Please design the piece that closes the front of a powered prosthetic foot and steadies its ankle axles. From the ankle axis, x rearward, z up, mm:

- It sits between frame sides 58 apart, held by M3 screws from outside at (x, z) -108.6, -48.5 and -60, -21.2.
- It holds the ball screw's tip bearing, 11 outside and 5 wide, axis z -38.5, rear face x -105.
- Two ankle stub axles end in M8 x 0.75 threads that start at y ±20 and run inward; 0.7 kN across each. The shank's legs swing outside y ±20.5.
- A 30 mm motor lies along x at z -7.4. Its front end, at x -67, needs guarding; its leads leave forward at y 8 to 10.5.
- A carriage 37 wide, with wings to 56, slides below. At x -103 it meets a 2 mm rubber stop, glued to this piece's wall at x -105, and at full stroke it squeezes that by 0.4. Its spring tops out at z -26.25, as far as x -95, or -95.4 at full stroke.
- A steel spring leaf lies under z -52, with the sole beneath it. Both bend up about 2 degrees ahead of x -102 and must not touch.

Street use, 12 a year.

One piece has to line up the screw's tip and both axle ends, so I mill it whole from 7075-T6.

The front is a dome of 20 mm radius. The tip bearing is pressed into a blind seat in its rear wall, which keeps grit off that end. Behind it a roof passes over the carriage, rising from z -27 to -24.3 to let the spring by. A roof that starts at z -28.9 has less than 0.1 mm to spare where the carriage meets its rubber stop. At full stroke the stop gives 0.4 mm, and the spring would run 0.05 mm into such a roof. Starting at -27 leaves over 0.7 mm there.

Two rails rise from the deck to the ankle axis. Each is 4 mm thick, from y 16 to 20, which leaves 1 mm beside the motor and 0.5 mm beside the shank's legs. At the axle it thickens inward to 4.6 mm, for six turns of the fine thread.

The deck ends just ahead of the motor. Two fins, 2.3 mm thick, stand there and take knocks meant for the motor's end; the leads pass outside them. The underside is relieved by 2.5 degrees at the toe, so the bending leaf and sole stay clear.

The model, in CadQuery:

```python
"""Cradle."""

from math import acos, atan2, cos, hypot, radians, sin, tan
import cadquery as cq

SEATED = 0.02  # the tip bearing's N7 seat is smaller than the bearing by half of this
FRAME_HALF, CHEEK = 31.5, 2.5
CHEEK_IN = FRAME_HALF - CHEEK
FRAME_BOTTOM = -52
SHELF = -18
NOSE_X = -123.5
NOSE_TOP = -45
TOE_FULCRUM_X, TOE_FULCRUM_R, TOE_SWEEP = -102, 60, 2.5  # the underside is relieved ahead of this x: place, blend radius, degrees
CRADLE_SCREWS = ((-108.6, -48.5), (-60, -21.2))
CRADLE_HALF = CHEEK_IN - 0.05
DOME_X, DOME_R, DOME_EDGE_R, DOME_FLARE, DOME_HALF, DOME_BLEND = -98, 20, 12, 30, 16, 3
DOME_WALL, ROOF_FRONT, ROOF_KNEE, ROOF = -105, -27, -88, -24.3  # the roof clears the spring at full stroke
WAIST_X, DECK_END = -87.5, -67.5
RAIL_IN, RAIL_OUT, RAIL_FOOT, RAIL_END_R = 16, 20, -81.5, 7
AXLE_PAD_IN, AXLE_PAD_X = 15.4, (-14, -6)  # the rail is thicker at the axle's thread
TAB_X = (-64.5, -54.5)
FIN_Y, FIN_FRONT, FIN_TOP, FIN_BLEND = (3.7, 6), (-85, -7.5), 5, 2
NOSE_HOLE = (-117.5, 20.3)  # two spare M3 holes in the flange
SCREW_Z = -38.5
TIP_BEARING = (5, 11, 5)  # 685
CAP_THREAD = 8
COARSE = {2: 0.4, 2.5: 0.45, 3: 0.5, 4: 0.7, 5: 0.8, 6: 1}
SIDES = (-1, 1)
FORE = (-1, 0, 0)


def outline(plane, *corners):
    """A polygon of corners (u, v) or (u, v, radius)."""
    points = [c[:2] for c in corners]
    sketch = cq.Sketch().polygon([*points, points[0]])
    for u, v, r in (c for c in corners if len(c) == 3):
        sketch = sketch.reset().vertices(cq.selectors.NearestToPointSelector((u, v, 0))).fillet(r)
    return cq.Workplane(plane).placeSketch(sketch.reset())


def both_sides(*corners):
    """The corners, and back along their mirror image in the first axis."""
    return [*corners, *[(c[0], -c[1], *c[2:]) for c in corners[::-1]]]


def tangent(point, centre, r, side):
    """Where a line from the point touches the circle."""
    du, dv = point[0] - centre[0], point[1] - centre[1]
    angle = atan2(dv, du) + side * acos(r / hypot(du, dv))
    return centre[0] + r * cos(angle), centre[1] + r * sin(angle)


def turned(*profile):
    """A body of revolution about z through (r, z)."""
    return outline("XZ", *profile).revolve(360, (0, 0, 0), (0, 1, 0))


def drilled(at, way, r, depth, *mouth):
    """A blind hole with a drill point, from a point along a direction; the mouth is a profile (r, z)."""
    hole = turned((0, 0), *mouth, (r, depth), (0, depth + r / tan(radians(70))))
    return hole.val().moved(cq.Plane(at, None, way).location)


def tapped(at, way, d, length):
    """A blind hole with a coarse thread."""
    pitch = COARSE[d]
    r = round(d - pitch + 0.01, 1) / 2
    return drilled(at, way, r, length + 2.5 * pitch, (d / 2, 0), (d / 2, length), (r, length))


def skirt(r):
    """The blend between the flange and a wall at r."""
    return [(r + DOME_BLEND + 1, FRAME_BOTTOM), (r + DOME_BLEND + 1, NOSE_TOP), (r, NOSE_TOP, DOME_BLEND), (r, NOSE_TOP + DOME_BLEND + 1)]


def flank(y, out):
    """One side of a fin, blended into the deck."""
    return [(y + 2 * out, SHELF - 1), (y + 2 * out, SHELF), (y, SHELF, FIN_BLEND), (y, FIN_TOP + 2)]


base, top = cq.Plane.XY(origin=(0, 0, FRAME_BOTTOM)), SHELF - FRAME_BOTTOM

# Dome and deck
# A round nose whose sides spread toward the rails
flare = radians(DOME_FLARE)
apex = DOME_X - DOME_R / sin(flare)
half = (TAB_X[1] - apex) * tan(flare)
part = outline(base, (apex, 0, DOME_R), (TAB_X[1], -half), (TAB_X[1], half)).extrude(top)
part = part.faces(">Z").edges("not >X").fillet(DOME_EDGE_R)
part = part.intersect(
    outline(base, *both_sides((NOSE_X, DOME_HALF), (WAIST_X, DOME_HALF, 5.5), (RAIL_FOOT, RAIL_OUT), (TAB_X[0], RAIL_OUT, 5.4), (TAB_X[0], CRADLE_HALF),
                              (TAB_X[1], CRADLE_HALF), (TAB_X[1], RAIL_IN), (DECK_END, RAIL_IN, 3.2))).extrude(top))

# Nose flange, blended into the dome
part = part.union(outline(base, *both_sides((NOSE_X, CRADLE_HALF), (DOME_WALL, CRADLE_HALF, 2.8))).extrude(NOSE_TOP - FRAME_BOTTOM))
blend = turned((0, FRAME_BOTTOM), *skirt(DOME_R), (0, NOSE_TOP + DOME_BLEND + 1)).translate((DOME_X, 0, 0))
blend = blend.intersect(
    outline(cq.Plane.YZ(origin=(NOSE_X, 0, 0)), *skirt(DOME_HALF), *[(-y, *z) for y, *z in skirt(DOME_HALF)[::-1]])
    .extrude(DOME_WALL - NOSE_X))
part = part.union(blend)

# Window over the screw
part = part.cut(
    outline("XZ", (DOME_WALL, FRAME_BOTTOM - 1), (DOME_WALL, ROOF_FRONT, 3.2), (ROOF_KNEE, ROOF, 6), (0, ROOF), (0, FRAME_BOTTOM - 1))
    .extrude(FRAME_HALF, both=True))

# Rails up to the ankle axis, and the fins that guard the motor's front end
rail = (
    cq.Workplane("XZ", origin=(0, RAIL_OUT, 0))
    .moveTo(RAIL_FOOT, SHELF)
    .lineTo(TAB_X[1], SHELF)
    .lineTo(*tangent((TAB_X[1], SHELF), (0, 0), RAIL_END_R, 1))
    .threePointArc((RAIL_END_R, 0), tangent((RAIL_FOOT, SHELF), (0, 0), RAIL_END_R, -1))
    .close()
    .extrude(RAIL_OUT - AXLE_PAD_IN)
)
inside = both_sides((RAIL_FOOT, RAIL_IN), (AXLE_PAD_X[0], RAIL_IN, 10), (AXLE_PAD_X[1], AXLE_PAD_IN))
rail = rail.cut(outline("XY", *inside).extrude(-SHELF, both=True))
fin = (
    outline("XZ", (FIN_FRONT[0], SHELF), (DECK_END, SHELF), (DECK_END, FIN_TOP + 1, 1.2), (*FIN_FRONT, 1.5))
    .extrude(RAIL_IN, both=True)
    .intersect(outline("YZ", *flank(FIN_Y[0], -FIN_BLEND), *flank(FIN_Y[1], FIN_BLEND)[::-1]).extrude(NOSE_X))
)
for piece in (rail, fin):
    part = part.union(piece).union(piece.mirror("XZ"))

# What is taken off under the nose, so that the bending leaf and sole don't press on it
rear, front = TOE_FULCRUM_X + 4, NOSE_X - 2
part = part.cut(
    outline("XZ", (rear, FRAME_BOTTOM - 1), (rear, FRAME_BOTTOM), (TOE_FULCRUM_X, FRAME_BOTTOM, TOE_FULCRUM_R),
            (front, FRAME_BOTTOM + (TOE_FULCRUM_X - front) * tan(radians(TOE_SWEEP))), (front, FRAME_BOTTOM - 1))
    .extrude(FRAME_HALF, both=True))

# Threads for the axle caps, the spare holes and the cradle's screws
part = part.cut(cq.Workplane("XZ").circle(CAP_THREAD / 2).extrude(RAIL_OUT, both=True))
part = part.cut(
    cq.Workplane(base)
    .pushPoints([(NOSE_HOLE[0], s * NOSE_HOLE[1]) for s in SIDES])
    .circle(3 / 2)
    .extrude(NOSE_TOP - FRAME_BOTTOM))
for s in SIDES:
    for x, z in CRADLE_SCREWS:
        part = part.cut(tapped((x, s * CRADLE_HALF, z), (0, -s, 0), 3, 6.5))

# Seat of the tip bearing
seat_r, sink_r = (TIP_BEARING[1] - SEATED / 2) / 2, (TIP_BEARING[1] + 0.5) / 2
part = part.cut(drilled((DOME_WALL, 0, SCREW_Z), FORE, seat_r, TIP_BEARING[2] + 1.5, (sink_r, 0), (seat_r, sink_r - seat_r)))

result = part
```
